A mower's track is tensioned by an idler wheel in a sliding fork. Design the fork's side plate; each machine has two forks with two plates each, so 1,200 a year.

Measure from the idler's axis, x rearward and z up.

- The idler's axle is 63.5 mm long, and an M10 bolt enters each end through the plate.
- The plates stand 64 mm apart, joined by a cross plate whose rear face is at x 70, from z −54.5 to 14.
- The fork slides 40 mm rearward over a beam whose top is at z −56.
- The track wraps the idler at 50 mm radius, and the plates must stay inside it.
- In reverse the track loads the idler with up to 2,000 N rearward, shared by two plates.

Half the load, 1,000 N, has to travel from the axle bolt back and down to the cross plate. A flat plate does this directly: S235, 4 mm thick, laser-cut and welded along its rear edge.

That edge is 68.5 mm high, the full height of the cross plate. It ends 1.5 mm above the beam, so the fork slides back freely. The load passes about 20 mm above the edge's middle. Stress there is 1,000 / 274 + 1,000 × 20 / 3,128, or about 10 MPa.

Forward of the weld the lower edge slopes up toward the axle, where less depth is needed. The nose has 12 mm corner radii and ends less than 24 mm ahead of the axis, well inside the track's 50 mm. The 11 mm hole gives the M10 bolt clearance, and the 0.5 mm between axle and plates closes as the bolts are tightened.

The model, in CadQuery:

```python
"""Fork cheek. About the idler's axis."""

import cadquery as cq

CLEAR = {3: 3.4, 4: 4.5, 5: 5.5, 6: 6.6, 8: 9, 10: 11, 12: 13.5}  # clearance holes
TUBE = 40
ROLLER_D = 100
TOP_RUN = 246
IDLER = (-425, TOP_RUN - ROLLER_D / 2)
BEAM_T = 4
BEAM_TOP = 140
FORK_BACK = -355
SLIDER = 35
GUIDE_Z = BEAM_TOP + TUBE / 2

FORK_LOW, FORK_HIGH = GUIDE_Z - SLIDER / 2 - IDLER[1] - 1, 14

back = FORK_BACK - IDLER[0]
cheek = (
    cq.Workplane("XZ")
    .polyline([(back, FORK_LOW), (back, FORK_HIGH), (-18, 22), (-24, -14), (back - 24, FORK_LOW)])
    .close()
    .extrude(BEAM_T / 2, both=True)
)
for x, z, radius in [(-18, 22, 12), (-24, -14, 12), (back - 24, FORK_LOW, 10)]:
    cheek = cheek.edges("|Y").edges(cq.selectors.NearestToPointSelector((x, 0, z))).fillet(radius)

result = cheek.faces("<Y").workplane(origin=(0, 0, 0)).hole(CLEAR[10])
```
